A screw cap presses this seal onto the rim of a 2 L culture flask. Sizes are diameters; heights are measured down from the flat seat in the cap.

- It goes in through the cap's thread, 51.4 mm over the crests, into a recess of 51.2 mm.
- It is held on a ring of 41.8 mm. A bead of 42.2 mm on that ring begins 2.3 mm below the seat. The seal must stay on the ring when the cap comes off, and come off by hand for washing.
- The flask's rim bears on it between 46.4 and 49.8 mm, up to 0.2 mm off centre. Only the seal stops the cap: closed with the usual 2.8 N m, the rim should stand 1.6 mm below the seat.
- Squeeze: 15 to 25%, with a closing force under 180 N.
- It touches culture media and sees steam at 121 °C, unloaded, and storage at -80 °C.

We need 60,000 a year.

A gap of 1.6 mm and a squeeze near 20% call for a free thickness of 1.6 / 0.8 = 2.0 mm. That also fits above the bead, with 0.3 mm to spare.

The inside is 41 mm, so it stretches 2% on the 41.8 mm ring and grips it, while the bead stands under its edge. The outside is 50 mm, so it passes the thread. Stretched on the ring it grows to about 50.7 mm, which covers the rim's bearing width even 0.2 mm off centre and still clears the recess's wall.

Silicone bears the steam and suits the media. At 40 Shore A the closing force is estimated at 130 N, to be tested, as is sealing at -80 °C. Since no hard stop sets the gap, the test must also show the squeeze that 2.8 N m gives.

Since the ring is flat on both sides, it is cut from cured 2 mm sheet with a steel-rule die. Both circles are cut in one stroke, which keeps the 4.5 mm web even all round.

The model, in build123d:

```python
"""Gasket."""

from build123d import *

GASKET_OD, GASKET_ID, GASKET_T = 50, 41, 2

with BuildPart() as gasket:
    with BuildSketch():
        Circle(GASKET_OD / 2)
        Circle(GASKET_ID / 2, mode=Mode.SUBTRACT)
    extrude(amount=GASKET_T)

result = gasket.part
```
